A toy robot's ears are turned by hand and stay where they are put. Measured outward from the inner face of the head's side wall, each has a 5.2 mm bore 3 mm long, then a round socket of 16.4 mm; the head bulges out to 5.7 mm nearby. A silicone ring of 5 mm bore and 1.5 mm cord sits in the wall and rubs on whatever turns there. Inside, a keeper stops 0.1 mm from the wall. Its pocket is 5.15 mm round, narrowed to 3.75 mm between flats and 1.5 mm deep, and a 2 × 6 screw passes its 1.2 mm floor. The ear's tip may reach 50 mm from the axis. A child may push it sideways with 12 N at 30 mm from the axis. One ear design serves both sides: 400,000 a year.

Hub, paddle and peg are one ABS moulding, so there is no joint to work loose.

The 5 mm peg runs in the bore and against the silicone ring. Two flats, 3.6 mm apart, key its end into the keeper, which then turns with it and can't unscrew. A 1.6 mm pilot hole takes the screw.

The 16 mm hub sits on the socket's floor and steadies the ear when it is pushed. The paddle begins 6 mm from the wall face, 0.3 mm clear of the head's bulge. Its round end is 15.4 mm wide and reaches 37.7 mm from the axis.

A solid paddle would sink, so it is hollowed from the hidden side to a 2 mm skin with an edge of about 2.1 mm. The paddle's weakest section is beside the hub: 12 N × 22 mm / 12.2 mm³ = 22 MPa, about half of what ABS stands. A low rib decorates the outside.

CAD program (build123d, mm):

```python
"""Ear."""

import math
from build123d import *

def sin(angle):
    return math.sin(math.radians(angle))


def cos(angle):
    return math.cos(math.radians(angle))


def tan(angle):
    return math.tan(math.radians(angle))


def polar(radius, angle, about=(0, 0)):
    return about[0] + radius * cos(angle), about[1] + radius * sin(angle)


def bearing(start, end):
    return math.degrees(math.atan2(end[1] - start[1], end[0] - start[0]))


WALL = 1.5
DRAFT = 1  # the hollow inside the hub
CORE_DRAFT = 0.6  # ribs, bosses and bores
LEAD_IN = 0.3
SCREW_D = 2
SCREW_GRIP = 4.8
PILOT_D = 1.6
PIVOT_PLAY = 0.1
PIVOT_D = 5
KEY_W = 3.6
KEY_L = 1.5
PIVOT_L = 3
PIVOT_END = -PIVOT_PLAY - KEY_L
EAR_HUB_D, EAR_R, EAR_L, EAR_SKIN = 16, 7.7, 30, 2
EAR_INNER, EAR_OUTER, EAR_CAP, EAR_RIB_L, EAR_RIB_Y = 6, 9.4, 10.1, 11.5, 29
HANGING = (Align.CENTER, Align.CENTER, Align.MAX)
CUT = Mode.SUBTRACT


def belt(circles):
    """The outline drawn tight round circles (x, y, r), listed anticlockwise."""
    pairs = list(zip(circles, circles[1:] + circles[:1]))
    normals = [bearing(a, b) - math.degrees(math.acos((a[2] - b[2]) / math.dist(a[:2], b[:2]))) for a, b in pairs]

    def outline(grow=0):
        with BuildSketch() as sketch:
            with BuildLine():
                for (a, b), before, after in zip(pairs, normals[-1:] + normals, normals):
                    CenterArc(a[:2], a[2] + grow, before, (after - before) % 360)
                    Line(polar(a[2] + grow, after, a), polar(b[2] + grow, after, b))
            make_face()
        return sketch.sketch

    return outline


def stadium(length, width, at=(0, 0)):
    return belt([(at[0] + way * (length - width) / 2, at[1], width / 2) for way in (-1, 1)])


def stack(outline, levels, plane=Plane.XY):
    """A solid through the outline at levels (height, grow)."""
    with BuildPart() as solid:
        for height, grow in levels:
            with BuildSketch(plane.offset(height)):
                add(outline(grow))
        loft(ruled=True)
    return solid.part


def turned(profile, plane=Plane.XY, edges=()):
    """The profile (radius, height) revolved about the plane's normal; edges: (corner, radius) to round."""
    with BuildPart() as solid:
        with BuildSketch(Plane(plane.origin, plane.x_dir, -plane.y_dir)) as section:
            Polygon(*profile, align=None)
            for corner, radius in edges:
                fillet(section.vertices().sort_by_distance((*corner, 0))[0], radius)
        revolve(axis=Axis(plane.origin, plane.z_dir))
    return solid.part


def post(d, tip, root, draft=CORE_DRAFT):
    """A round post or core pin along Z, d at its tip."""
    return turned([(0, tip), (d / 2, tip), (d / 2 + abs(root - tip) * tan(draft), root), (0, root)])


def pilot(mouth, floor, screw_d=SCREW_D, grip=SCREW_GRIP):
    """The cored hole of a boss: it has its size half way along the screw's grip."""
    way, r = math.copysign(1, floor - mouth), lambda deep: screw_d / 2 * PILOT_D / SCREW_D + (grip / 2 - deep) * tan(CORE_DRAFT)
    return turned([(0, mouth), (screw_d / 2 + 0.1, mouth), (r(LEAD_IN), mouth + way * LEAD_IN), (r(abs(floor - mouth)), floor), (0, floor)])


def pivot_peg(d, key_w, end, key_end, root):
    """A round peg with two flats at its end for the keeper."""
    flank = lambda z: (d / 2 + z * tan(CORE_DRAFT), z)
    with BuildPart() as peg:
        add(turned([(0, end), (d / 2 - LEAD_IN, end), flank(end + LEAD_IN), flank(root), (0, root)]))
        with Locations(*[(way * (key_w / 2 + 1), 0, key_end) for way in (1, -1)]):
            Box(2, 2 * d, d, align=HANGING, mode=CUT)
    return peg.part


paddle, hub, foot = belt([(0, 0, EAR_R), (0, EAR_L, EAR_R)]), EAR_HUB_D / 2, PIVOT_L
with BuildPart() as hollow:
    add(stack(paddle, [(EAR_INNER, -2.1), (EAR_OUTER - EAR_SKIN, -2.5)]))
    add(post(EAR_HUB_D + 0.2, EAR_INNER, EAR_OUTER, 0), mode=CUT)
    add(post(EAR_HUB_D - 3.2, EAR_CAP - WALL, foot, DRAFT))
with BuildPart() as ear:
    add(stack(paddle, [(EAR_INNER, 0), (EAR_OUTER - 0.8, -0.05), (EAR_OUTER, -0.9)]))
    add(turned([(0, foot), (hub - 0.1, foot), (hub, EAR_INNER), (hub - 0.05, EAR_CAP - 1.3), (hub - 1.6, EAR_CAP), (0, EAR_CAP)], edges=[((hub - 1.6, EAR_CAP), 2)]))
    add(stack(stadium(EAR_RIB_L, 0.9, (0, EAR_RIB_Y)), [(EAR_OUTER, 0), (EAR_OUTER + 0.4, -0.25)]))
    add(hollow.part, mode=CUT)
    add(pivot_peg(PIVOT_D, KEY_W, PIVOT_END, -PIVOT_PLAY, EAR_CAP - 1))
    add(pilot(PIVOT_END, EAR_CAP - WALL), mode=CUT)

result = ear.part
```
